- The part people strike on a desk timer: at least 90 mm across, lit evenly from inside, 150 N. One a year.
- Heights from the lid's top, radii from the axis.
- It slides 5 mm down inside a fixed collar: bore 102.6 mm, rim at 29.5. Rubber pads at radius 46 to 50.4, tops at 7, stop it; the rim should catch it 0.5 mm later.
- The collar has four grooves at 90°, 10.1 mm wide and 1.5 mm deep, ending at 15.7 in a 40° slope. The dome must snap in there and not turn. The pads lie 22.5° past each groove.
- A steel stem alone guides it: 9.95 mm, shoulder at 64, M5 stud 8 mm long above. Its fixed bush reaches up to 51. A keeper screwed to the stem's foot, not the grooves, holds the dome down against springs, rebound and pull.
- Four springs, 6.5 mm outside, at radius 41 midway between grooves, stand on 5 and are 20 mm long at rest.
- A light ring, 66 mm across, ends at 17.

Light and blows both pass through the wall, so it is white PLA, printed solid and 2 mm thick. It stands skirt down, with supports under crown and lips.

The outside is 101 mm across, 0.8 mm clear of the bore. Its lower edge is at 12, which is the pads' 7 plus the travel. A 34 mm shoulder radius leaves no edge to strike.

Four windows in the skirt each hold a tongue, 8.5 mm wide and 1.8 mm thick. The barb bends it 0.6 mm on the way in, about 20 mm from its root: a strain of 1.5 × 1.8 × 0.6/20² = 0.4%, which PLA stands. Lips above, at 35, meet the rim 0.5 mm after the pads.

The stem sits 7 mm deep in a socket that squares it, and its stud screws into a heat-set insert. The 18 mm hub ends at 57, so 1 mm is left above the bush at full travel. Four ribs spread the blow across the crown. The springs push in pockets 7.4 mm wide.

The part in FreeCAD (millimetres):

```python
"""Dome."""

import math
import FreeCAD as App
import Part
from FreeCAD import Vector

TRAVEL = 5
FLANGE_D = 123
DOME_D, DOME_TOP, DOME_SHOULDER = 101, 76, 34
DOME_WALL = 2
BORE_D = DOME_D + 1.6  # the stem alone guides the dome, and the skirt runs clear
LEAD_IN = 0.8
LEDGE_H = 5
PAD_T = 2
SKIRT_Z = LEDGE_H + PAD_T + TRAVEL
HOOKS, DIAGONAL = 4, 45  # the hooks stand on the x and y axes, the springs midway between them
SLIT_SPAN, HOOK_WIDE, HOOK_RECESS = 13, 8.5, 0.2
LIP_Z, LIP_WIDE, LIP_H, LIP_OUT = 35, 10, 3, 2.7
BARB, BARB_RAMP, BARB_LAND = 0.6, 2.4, 0.8
CATCH_Z, CATCH_RISE = SKIRT_Z + BARB_RAMP + BARB_LAND, math.tan(math.radians(40))  # the barb's back slopes, so that it lets go
SEAT_PLAY = 0.2
CARRIER_TOP = 5
SPRINGS, SPRING_R = 4, 41
SPRING_FITTED = 20
POCKET_D = 7.4
POCKET_BOSS = 11
POCKET_TOP = CARRIER_TOP + SPRING_FITTED
BUSH_BORE = 10
BUSH_FLANGE_T = 1
SLEEVE_TOP = 50
STEM_D = BUSH_BORE - 0.05
STEM_TOP = 64
STUD_D = 5
STUD_L = 8
HUB_D, HUB_Z, CROWN_RIB = 18, SLEEVE_TOP + BUSH_FLANGE_T + TRAVEL + 1, 1.8
INSERT = (STUD_D, 6, STUD_L)  # heat-set: thread, outside, length
ORIGIN, Z_AXIS = Vector(0, 0, 0), Vector(0, 0, 1)


def polar(shape, count, start=0):
    """Copies of the shape, evenly spaced about the z axis."""
    return [shape.rotated(ORIGIN, Z_AXIS, start + i * 360 / count) for i in range(count)]


def dome_body(inset):
    """The dome's outside, or with an inset the room inside it."""
    side, top, shoulder = DOME_D / 2 - inset, DOME_TOP - inset, DOME_SHOULDER - inset
    x, z = side - shoulder, top - shoulder
    diagonal = shoulder * math.sqrt(0.5)
    arc = Part.Arc(Vector(side, 0, z), Vector(x + diagonal, 0, z + diagonal), Vector(x, 0, top))
    lines = Part.makePolygon([Vector(x, 0, top), Vector(0, 0, top), Vector(0, 0, SKIRT_Z),
                              Vector(side, 0, SKIRT_Z), Vector(side, 0, z)])
    half = Part.Face(Part.Wire([arc.toShape()] + lines.Edges))
    return half.revolve(ORIGIN, Z_AXIS, 360)


def round_strip(profile, width):
    """A piece of the ring that this (radius, height) profile makes, so wide, about the +x axis."""
    points = [Vector(r, 0, z) for r, z in profile]
    section = Part.Face(Part.makePolygon(points + points[:1]))
    ring = section.rotated(ORIGIN, Z_AXIS, -15).revolve(ORIGIN, Z_AXIS, 30)
    return ring.common(Part.makeBox(FLANGE_D, width, DOME_TOP, Vector(0, -width / 2, 0)))


def crown_boss():
    # The stem's hub under the crown, and four ribs that spread a blow
    rib = Part.makeBox(DOME_D, CROWN_RIB, DOME_TOP - STEM_TOP, Vector(-DOME_D / 2, -CROWN_RIB / 2, STEM_TOP))
    hub = Part.makeCylinder(HUB_D / 2, DOME_TOP - HUB_Z, Vector(0, 0, HUB_Z))
    boss = hub.multiFuse([rib, rib.rotated(ORIGIN, Z_AXIS, 90)]).removeSplitter()
    return boss.common(dome_body(DOME_WALL / 2))


outer, inner = DOME_D / 2, DOME_D / 2 - DOME_WALL
face, tip = outer - HOOK_RECESS, BORE_D / 2 + BARB
root = inner - DOME_WALL / 2  # the hooks start too deep, and hollowing the dome trims them flush
hook = round_strip([(root, SKIRT_Z), (face, SKIRT_Z), (tip, SKIRT_Z + BARB_RAMP), (tip, CATCH_Z),
                    (face, CATCH_Z + (tip - face) * CATCH_RISE), (face, LIP_Z), (root, LIP_Z)], HOOK_WIDE)
lip = round_strip([(face, LIP_Z), (outer + LIP_OUT, LIP_Z), (outer + LIP_OUT, LIP_Z + LIP_H), (face, LIP_Z + LIP_H + LIP_OUT + HOOK_RECESS)], LIP_WIDE)

# windows, open below
window = Part.makeBox(4 * DOME_WALL, SLIT_SPAN, LIP_Z, Vector(outer - 2 * DOME_WALL, -SLIT_SPAN / 2, 0))
dome = dome_body(0).cut(polar(window, HOOKS))
# a snap hook in each window, and above it a lip that lands on the collar's rim
dome = dome.multiFuse(polar(hook, HOOKS) + polar(lip, HOOKS)).removeSplitter()
dome = dome.cut(dome_body(DOME_WALL))

# spring pockets
r = POCKET_BOSS / 2
arc = Part.Arc(Vector(SPRING_R, r, SKIRT_Z), Vector(SPRING_R - r, 0, SKIRT_Z), Vector(SPRING_R, -r, SKIRT_Z))
lines = Part.makePolygon([Vector(SPRING_R, -r, SKIRT_Z), Vector(inner + 0.5, -r, SKIRT_Z),
                          Vector(inner + 0.5, r, SKIRT_Z), Vector(SPRING_R, r, SKIRT_Z)])
pocket_boss = Part.Face(Part.Wire([arc.toShape()] + lines.Edges)).extrude(Vector(0, 0, POCKET_TOP + DOME_WALL - SKIRT_Z))
dome = dome.multiFuse(polar(pocket_boss, SPRINGS, DIAGONAL)).removeSplitter()
pocket = Part.makeCylinder(POCKET_D / 2, POCKET_TOP - SKIRT_Z, Vector(SPRING_R, 0, SKIRT_Z))
pocket_lead = Part.makeCone(POCKET_D / 2 + 0.5, POCKET_D / 2, 0.5, Vector(SPRING_R, 0, SKIRT_Z))
dome = dome.cut(polar(pocket, SPRINGS, DIAGONAL)).cut(polar(pocket_lead, SPRINGS, DIAGONAL))

dome = dome.fuse(crown_boss()).removeSplitter()

# the stem is a push fit in this socket, which squares it
socket_r = (STEM_D + SEAT_PLAY) / 2
dome = dome.cut(Part.makeCylinder(socket_r, STEM_TOP - HUB_Z, Vector(0, 0, HUB_Z)))
dome = dome.cut(Part.makeCone(socket_r + LEAD_IN, socket_r, LEAD_IN, Vector(0, 0, HUB_Z)))

insert_r = INSERT[1] / 2
dome = dome.cut(Part.makeCylinder(insert_r, INSERT[2] + 1.5, Vector(0, 0, STEM_TOP)))
dome = dome.cut(Part.makeCone(insert_r + LEAD_IN / 2, insert_r, LEAD_IN / 2, Vector(0, 0, STEM_TOP)))

result = dome.removeSplitter()
Part.show(result)
```
